- Holds a drone's battery on top of its plastic tank and keeps it from sliding fore and aft.
- Datum: centre of the pack; x forward.
- Battery: 200 x 160 x 78 mm, 4.2 kg, resting on 6 mm foam strips. 2 mm foam lies between each end and the tray.
- Two straps, 25 mm wide, at x = ±45, pass under the tray and round the pack.
- Tank: four M4 threads at (±66, ±55), which may stray by about 1 mm as the plastic shrinks. Spacer washers hold the tray 3 mm above them, so that the straps pass. The trough is 176 mm wide, with its front wall at x = 113.
- At 2 g the pack pushes 82 N fore or aft.
- The pack is changed many times a day, by lifting it slightly and drawing it rearward.
- Rain and spray reach it; 400 a year.

The pack needs end stops that are low enough to lift it over. A strip of 1.5 mm 5052 sheet with a lip bent up at each end gives both. At 400 a year, laser cutting and two bends need no special tool.

The lips stand 204 mm apart, for the pack and its foam, and reach 10 mm up the pack, so an 11 mm lift frees it. The 82 N push acts about 11 mm above the floor: 900 N mm over 166 mm of sheet is about 15 MPa at the bend, and about 30 MPa at the screws, where windows and holes leave 82 mm.

The tank's threads wander, so the screw holes are 7 mm for M4 screws, to be bridged by heavy washers. Notches 32 mm wide in the long edges locate the straps at x = ±45 and let them lie against the pack's sides. Three 52 x 70 mm windows take weight out of the floor between the foam strips. The lips' upper corners are rounded to 5 mm, because hands pass them at every change. The tray is anodised.

The model, in build123d:

```python
"""Battery tray. The origin lies on its underside, 46.5 mm below the pack's centre."""

from functools import cache
from build123d import *

SIDES = (1, -1)
CUT = Mode.SUBTRACT
BATTERY = (200, 160, 78)
TRAY_T = 1.5
PAD_T = 6
STRAP_W = 25
STRAP_X = 45
LIP_PAD_T = 2
TRAY_L, TRAY_W, TRAY_LIP, TRAY_CORNER = BATTERY[0] + 2 * LIP_PAD_T, BATTERY[1] + 6, 10, 5  # the pack stands between two padded lips, which reach this far up it
TRAY_SCREWS, TRAY_HOLE = [(i * 66, j * 55) for i in SIDES for j in SIDES], 7  # wide holes, because the tank's threads stray
TRAY_H = TRAY_T + PAD_T + TRAY_LIP


def tray_openings():
    """Windows under the pack, notches for the straps, and screw holes."""
    with BuildSketch() as openings:
        with GridLocations(62, 1, 3, 1):
            RectangleRounded(52, 70, 8)
        with Locations(*[(i * STRAP_X, j * (BATTERY[1] / 2 + 5)) for i in SIDES for j in SIDES]):
            RectangleRounded(STRAP_W + 7, 10, 3)
        with Locations(*TRAY_SCREWS):
            Circle(TRAY_HOLE / 2)
    return openings.sketch


@cache
def make_battery_tray():
    with BuildPart() as part:
        with BuildSketch(Plane.XZ):
            with Locations((0, TRAY_H)):
                RectangleRounded(TRAY_L + 2 * TRAY_T, 2 * TRAY_H, 2 * TRAY_T)
                RectangleRounded(TRAY_L, 2 * (TRAY_H - TRAY_T), TRAY_T, mode=CUT)
                Rectangle(2 * TRAY_L, TRAY_H, align=(Align.CENTER, Align.MIN), mode=CUT)
        extrude(amount=TRAY_W / 2, both=True)
        fillet(part.edges().filter_by(Axis.X).group_by(Axis.Z)[-1], TRAY_CORNER)
        extrude(tray_openings(), TRAY_T, mode=CUT)
    return part.part


result = make_battery_tray()
```
